Spray heads of 6 g tumble into a sorter with two sloping lanes, and a wall must keep each lane's heads apart. Measure x along the lanes, y from the front wall's inner face, z up. The rails climb at 28°: the front lane, at y = 36 mm, from z = 32 at x = 0 to x = 353; the rear lane, at y = 108, runs 70 mm lower to x = 455. Heads arrive over an edge at y = 0, z = 249, from x = 253 to 454. A cross plate at x = 353 to 356 ends the front lane. Beyond it a 1.5 mm bridge slopes down at 25° from that edge to y = 73 and feeds the rear lane; an end wall stands at x = 455. Catching troughs begin at x = 201. Forty a year, no rust or paint.

Everything here depends on the outline; the loads are a few grams. The wall is flat 2 mm stainless sheet, laser cut, standing at y = 71 to 73, midway between the lanes.

Its lower edge follows the rear rails from x = 201 to 455, so no head slips under it from one lane to the other. Where the troughs begin, the wall stands 50 mm above the front rails. It then climbs to z = 249 at x = 253, level with the edge over which the heads arrive, and on to z = 282 at the cross plate. That stops heads thrown across from the left half of the edge.

Right of the cross plate the heads are meant to cross. The wall drops to z = 213, which leaves 0.3 mm under the bridge's lower edge; the bridge is carried by its own welds to cross plate and end wall. These two also give the wall two upright welds. The free upper corners are rounded 4 mm, and the cut edges are broken.

CAD program (FreeCAD, mm):

```python
"""Sorter divider."""

import math
import FreeCAD as App
import Part
from FreeCAD import Vector

EDGE_BREAK, NICK_L = 0.2, 20  # cut edges that a hand meets are broken, except in nicks up to this size
SKIN = 1.5
COLLAR_X = -355
BOOT_W = 206
LANE_T = 3
LANE_STEP = 0.5
SORTER_W = 144
SORTER_SLOPE = 28
SORTER_ENDS = (353, 455)
SORTER_DROPS = (0, 70)
SORTER_KNEE = 32
RAMP_Z = 249
BRIDGE_SLOPE = 25
SORTER_H = 292
TROUGH_FROM = 228
SIDES = (-1, 1)


def cos(degrees):
    return math.cos(math.radians(degrees))


def tan(degrees):
    return math.tan(math.radians(degrees))


SORTER_X, SORTER_WALL = COLLAR_X - 2 * LANE_STEP, 2
RAMP_X, DIVIDER_Y = -SORTER_X - BOOT_W / 2, [(SORTER_W + s * SORTER_WALL) / 2 for s in SIDES]


def rail_top(lane, x):
    return SORTER_KNEE - SORTER_DROPS[lane] + x * tan(SORTER_SLOPE)


start, rib, end = TROUGH_FROM * cos(SORTER_SLOPE), SORTER_ENDS[0] + LANE_T, SORTER_ENDS[1]
under = RAMP_Z - DIVIDER_Y[1] * tan(BRIDGE_SLOPE) - SKIN / cos(BRIDGE_SLOPE)

outline = [
    (start, rail_top(1, start)),
    (end, rail_top(1, end)),
    (end, under),
    (rib, under),
    (rib, SORTER_H - 10),
    (RAMP_X, RAMP_Z),
    (start, rail_top(0, start) + 50),
]
points = [Vector(x, DIVIDER_Y[0], z) for x, z in outline]
wall = Part.Face(Part.makePolygon(points + points[:1])).extrude(Vector(0, SORTER_WALL, 0))

# round the top corners at the rib and at the start
middle = sum(DIVIDER_Y) / 2
corners = [Vector(x, middle, z) for x, z in (outline[4], outline[6])]
wall = wall.makeFillet(4, [e for e in wall.Edges if any(e.CenterOfMass.distanceToPoint(c) < 1e-4 for c in corners)])

# break the long edges on both sides; the chamfer runs on around the rounded corners
result = wall.makeChamfer(EDGE_BREAK, [e for e in wall.Edges if e.Length > NICK_L])
Part.show(result)
```
